A table tennis launcher hangs on the end of a table, and its whole weight rests on the table top through a plastic block. This piece lies between the two and must protect the painted top and keep the block from sliding. The block is hollow. Its rim and ribs, about 2 mm thick, end level with each other and offer about 500 mm² to rest on. They span an area 84 mm wide, from 1 to 22 mm in from the table's edge, with front corners of 4 mm radius. When somebody leans on the machine, the block presses down with up to about 500 N. The piece stays on the block when the machine is lifted off. Halls are at 0 to 40 °C; 2,000 machines are built a year.

Grip without marks asks for rubber, and a flat piece is enough because the table is flat and the block's rim and ribs are level. I make it 83 x 20.5 mm, so it stays 0.5 mm inside the block's sides and front and does not show or peel at the edge. The corners have a 3 mm radius, close to the block's own, since a sharp corner would lift first.

At 500 N the mean pressure is 500 / (83 x 20.5) = 0.3 MPa, but under the rim and ribs it is 500 N / 500 mm² = 1 MPa. Rubber bears that and spreads it a little; whether the paint stays unmarked is to be tested.

A thickness of 1.5 mm takes up small unevenness and still leaves the block standing firmly; a thick soft pad would let the machine rock. The pad is cut from strip with a steel-rule die and glued to the block, so it needs no holes.

The part in build123d (millimetres):

```python
"""Rest pad. The table's edge lies at y = -34 and its top at z = 0; -y leads in over the table."""

from build123d import *

DRAFT = 1
PAD_T = 1.5
PAD_CORNER = 3
REST_HALF = 42
REST_FRONT = -56
REST_SHOULDER = -35
ADD = Mode.ADD


def outline(points, radius=0, inset=0):
    """A closed outline through the points, moved in by inset, with round corners."""
    if sum(a[0] * b[1] - a[1] * b[0] for a, b in zip(points, [*points[1:], points[0]])) < 0:
        points = points[::-1]
    with BuildSketch() as sketch:
        Polygon(*points, align=None)
        if inset:
            offset(amount=-inset, kind=Kind.INTERSECTION)
        if radius:
            fillet(sketch.vertices(), radius)
    return sketch.sketch


def oblong(x0, x1, y0, y1, radius=0, inset=0):
    return outline([(x0, y0), (x1, y0), (x1, y1), (x0, y1)], radius, inset)


def rise(sketch, root, tip, draft=DRAFT, mode=ADD, at=Location()):
    """Extrudes a plan from the height root to the height tip, narrowing by the draft."""
    face = sketch.face()
    face = face if (face.normal_at().Z > 0) == (tip > root) else -face
    add(at * Pos(0, 0, root) * extrude(face, abs(tip - root), taper=draft, mode=Mode.PRIVATE), mode=mode)


with BuildPart() as pad:
    rise(oblong(0.5 - REST_HALF, REST_HALF - 0.5, REST_FRONT + 0.5, REST_SHOULDER, PAD_CORNER), 0, PAD_T, 0)

result = pad.part
```
